A truck's folding rider platform hinges between two side cheeks at its rear; design the cheek, 120 a year. All sizes are from the hinge axis. A steel back plate lies 30.5 mm forward, and reaches from 82 mm below the axis to 50 above; its side edge is flush with the cheek's outer face. A stop bar that joins the cheeks lies 23 to 42 mm behind the axis and 28 to 66 mm below it. The hinge pin is 20 mm in diameter, and must stay fixed in the cheek while the platform's arm, 12.7 mm thick, turns on it 1 mm inside the cheek. The pin's pressed length runs from the cheek's outer face to 1 mm short of its inner face. The arm's round end passes 2.5 mm from the back plate, and when folded its nose rests on the plate, 32 to 46 mm above the axis. With a 150 kg rider on the platform's tip, the pin pulls each cheek up with 7.2 kN, and the bar presses it down with 8.0 kN. The platform's tread swings from upright to level behind; it widens past the cheek's inner face from a radius of 57 mm, and has its full width from 95 mm.

Pin and stop bar pull in opposite directions only some 40 mm apart, so one solid plate should join them. I use 12.7 mm S355. The pin then bears on 20 × 11.7 mm, which is 30.8 MPa on average. But the arm pulls 14.2 mm inside the middle of that seat, so the seat's inner end sees 30.8 × (1 + 6 × 14.2 / 11.7), about 255 MPa. That is over the 235 MPa at which S235 yields: the hole would give there, and the pin could work loose. S355 yields at 355 MPa, 1.4 times what the seat sees. The seat is long enough for the pin to be pressed in and not turn.

The cheek runs from the back plate to 48 mm behind the axis, 6 mm past the stop bar, which leaves an edge to weld against. The lower corner's rounding narrows that edge to 2.5 mm at the bar's foot, so the weld behind the bar ends 60 mm below the axis. Along the back plate it is 124 mm high. The rider's moment there is about 360 N m per cheek, only 11 MPa. Its top ends 8 mm below the back plate's edge, so the weld can run over the top. It can't run all round: inside, the arm leaves room for a weld only from 20 mm below the axis down, and outside, the cheek is flush with the plate's edge, where a fillet has nothing to lie on. So the front edge has an 8 mm bevel at 45° on the outer side, filled over the full 124 mm; that weld alone carries the rider's moment at 18 MPa. The bevel makes a right and a left cheek, 60 a year of each. The model is the right one; the left has its bevel on the other face. The rear corners are rounded, as shins pass close by. The upper one reaches 48 mm from the axis, 9 mm inside the tread's sweep. The lower one reaches 85 mm, 10 mm inside the radius of the full width, and lies below the tread when that is down.

The outline is cut from plate, the same for both cheeks, and the front edge is then bevelled. The pivot is reamed through both cheeks after welding, so the two pins share one axis.

The part in CadQuery (millimetres):

```python
"""Right bracket cheek, cut from S355. z = 0 is its inner face; on the left cheek that is the outer face, and has the bevel."""

import cadquery as cq

T10 = 9.53
T13 = 12.7
BODY_REAR = -795
HINGE_X, HINGE_HEIGHT, PLATFORM_PIN = -835, 250, 20
BRACKET_Z = (168, 300)
BRACKET_REAR = -48
BRACKET_FACE = BODY_REAR - T10 - HINGE_X
WELD_BEVEL = 8  # on the outer side of the front edge, where a fillet has nothing to lie on

low, top = (z - HINGE_HEIGHT for z in BRACKET_Z)

cheek = (
    cq.Workplane("XY")
    .polyline([(BRACKET_FACE, low), (BRACKET_FACE, top - 8), (BRACKET_REAR, 34), (BRACKET_REAR, low)])
    .close()
    .moveTo(0, 0)
    .circle(PLATFORM_PIN / 2)
    .extrude(T13)
)
cheek = cheek.edges("|Z").edges("<X").edges(">Y").fillet(36)
cheek = cheek.edges("|Z").edges("<X").edges("<Y").fillet(30)
cheek = cheek.faces(">X").edges(">Z").chamfer(WELD_BEVEL)

result = cheek
```
